Design the gripping ring for a small robot's drive wheel on wet turf. Two identical rings sit side by side on each wheel, four on a robot, so twenty a year.

From the wheel's axis: the drum has a radius of 108 mm, with 16 evenly spaced undercut grooves, each a 6.2 mm round centred at radius 104.5 with a 4.2 mm neck to the surface. Each ring gets 14 mm of the width. Side plates of radius 113 enclose the pair. The finished wheel must measure 240 mm over the ring.

A wheel carries 37 N and pushes with up to 92 N at the ground. It mustn't creep round the drum, peel off or cut the grass, and it lives in sun and rain.

Twenty rings a year don't pay for a rubber mould, so the shape has to be one that a flat cut can give. I cut it from 14 mm EPDM sheet, which stands sun and rain.

The band is about 6 mm thick, out to radius 114, just above the side plates. Twenty lugs rise another 6 mm to radius 120 and narrow from 16.5 to 12.4 mm, so they have broad roots and shed grass.

Sixteen bulbs, 6 mm across on 4 mm necks, slide into the drum's grooves from the side with 0.1 mm all round for adhesive. At full push the drum takes about 100 N, and soft rubber passes it on close to the lugs on the ground, not evenly through a wheel's 32 necks. One neck alone would feel 1.8 MPa over its 4 × 14 mm, about a quarter of the 7 MPa that common EPDM sheet bears in tension. The adhesive spares it most of that: between two grooves it holds 38 × 14 mm of band, which makes 0.2 MPa. EPDM needs a primer for it.

Twenty lugs against sixteen keys also lets one ring be fitted two grooves round: 45 degrees is two and a half lug pitches, which staggers the rows.

The model, in CadQuery:

```python
"""Wheel tread. One row of lugs."""

import cadquery as cq

WHEEL_W = 32
WHEEL_R = 120
TREAD_R = 114
DRUM_R = 108
SHIELD_T = 2
RING_LIP_T = 2
TREAD_W = (WHEEL_W - SHIELD_T - RING_LIP_T) / 2
LUGS = 20
LUG_ROOT = 17
LUG_TIP = 12
LUG_PHASE = 1
TREAD_KEYS, TREAD_KEY_D, TREAD_KEY_NECK, TREAD_KEY_R, BOND_T = 16, 6, 4, 104.5, 0.1  # bulbs on necks lock the tread into the drum, and it is bonded all round


def tread_keys(gap=0.0):
    """The tread's keys, or with gap their grooves in the drum"""
    neck_end = DRUM_R + 1
    bulbs = (
        cq.Workplane("XY")
        .polarArray(TREAD_KEY_R, 0, 360, TREAD_KEYS)
        .circle(TREAD_KEY_D / 2 + gap)
        .extrude(TREAD_W)
    )
    necks = (
        cq.Workplane("XY")
        .polarArray((TREAD_KEY_R + neck_end) / 2, 0, 360, TREAD_KEYS)
        .rect(neck_end - TREAD_KEY_R, TREAD_KEY_NECK + 2 * gap)
        .extrude(TREAD_W)
    )
    return bulbs.union(necks)


root, tip = TREAD_R - 1, WHEEL_R + 0.5
lug = (
    cq.Workplane("XY")
    .polyline([(root, -LUG_ROOT / 2), (tip, -LUG_TIP / 2), (tip, LUG_TIP / 2), (root, LUG_ROOT / 2)])
    .close()
    .extrude(TREAD_W)
)

part = cq.Workplane("XY").circle(TREAD_R).extrude(TREAD_W)
for i in range(LUGS):
    part = part.union(lug.rotate((0, 0, 0), (0, 0, 1), LUG_PHASE + i * 360 / LUGS))

part = (
    part.intersect(cq.Workplane("XY").circle(WHEEL_R).extrude(TREAD_W))
    .cut(cq.Workplane("XY").circle(DRUM_R + BOND_T).extrude(TREAD_W))
    .union(tread_keys())
)

result = part
```
